- Top rail of a wardrobe's drawer base. It carries the front of the floor above and frames two drawers below.
- Datum: mid-length, front face (flush with the legs) and top face.
- Legs: 1170 apart. Each has a mortise 10.2 thick and 27 deep, from 10 to 30.2 below the top, centred 15 behind the front.
- Drawers pass 36.5 below the top.
- Two bars behind, 301 either side of the middle, end in tenons 20 wide, 10 high and 18 long, centred 16.5 below the top.
- A post under the middle has a tenon 26 wide, 10 thick and 20 long, centred 15 behind the front. It leads to a lower oak rail, 30 × 50, of the same span.
- Four 4 × 50 screws come down through 25 mm of floor, 150 and 450 either side, 12 behind the front.
- Load: 300 N down near the middle.
- In view on an oak wardrobe; 800 a year.

The rail is planed oak, 1170 between shoulders, 30 thick and 33 high, which leaves 3.5 over the drawers. At 11 GPa it would sag 10 mm alone under 300 N. The post makes the lower rail share the load, and the pair sags 2.3 mm, so this one can stay shallow.

The end tenons are 10 × 20 and 25 long, a third of the rail's thickness, with 2 mm left for chips. They sit 3.6 below the rail's middle, because the legs' mortises stop 10 short of the top.

The mortises are square-ended, so tenons bear on their edges too. Those for the bars are 20 deep and leave 10 of wood; the post's is 22 deep and leaves 11. The screws get 2.8 mm pilot holes, 25.5 deep, which stay 7.5 clear of the underside. The long edges are rounded to 1.5.

CAD program (CadQuery, mm):

```python
"""Upper front rail.

The origin is the middle of the rail's body: the front face is at y = -15, the top face at z = 16.5.
"""

import cadquery as cq

WIDTH = 1290
POST = 60
SLAB = 25  # deck, top and their mouldings
EASE = 1.5  # radius on long edges
OPENING = WIDTH - 2 * POST
FIT = 0.2
CHIP_ROOM = 2
MORTISE_END = 10  # wood that is left between a mortise and the end of a leg or stile
# Tenons: thickness, length, width
UPPER_TENON = (10, 25, 20)
UPRIGHT_TENON = (10, 20, 26)
STUB_TENON = (10, 18, 20)
SLAB_SCREW = (4, 50)  # diameter, length
UPPER_H = 33
UPRIGHT_W = 34
RAIL_T = 30
SLAB_SCREWS_X, SLAB_SCREW_IN = (-450, -150, 150, 450), 12
DRAWER_X = [s * (OPENING + UPRIGHT_W) / 4 for s in (-1, 1)]


def set_in(tenon_w, rail_h):
    """How far a tenon lies off the middle of a rail that is flush with the end of its post."""
    return MORTISE_END + (tenon_w + FIT - rail_h) / 2


# The rail between its shoulders, its long edges eased
body = cq.Workplane("XY").box(OPENING, RAIL_T, UPPER_H).edges("|X").fillet(EASE)

# Tenons
t, length, w = UPPER_TENON
tenons = (
    cq.Workplane("XY")
    .box(OPENING + 2 * length, t, w)
    .translate((0, 0, -set_in(w, UPPER_H)))
)
rail = body.union(tenons)

# Kicker mortises in the back
t, length, w = STUB_TENON
rail = (
    rail.copyWorkplane(cq.Workplane("XZ", origin=(0, RAIL_T / 2, 0)))
    .pushPoints([(x, 0) for x in DRAWER_X])
    .rect(w + FIT, t + FIT)
    .cutBlind(length + CHIP_ROOM)
)

# Upright mortise in the underside
t, length, w = UPRIGHT_TENON
rail = (
    rail.copyWorkplane(cq.Workplane("XY", origin=(0, 0, -UPPER_H / 2)))
    .rect(w + FIT, t + FIT)
    .cutBlind(length + CHIP_ROOM)
)

# Pilot holes for the deck screws
d, length = SLAB_SCREW
result = (
    rail.copyWorkplane(cq.Workplane("XY", origin=(0, 0, UPPER_H / 2)))
    .pushPoints([(x, SLAB_SCREW_IN - RAIL_T / 2) for x in SLAB_SCREWS_X])
    .hole(round(0.7 * d, 1), length - SLAB + 0.5)
)
```
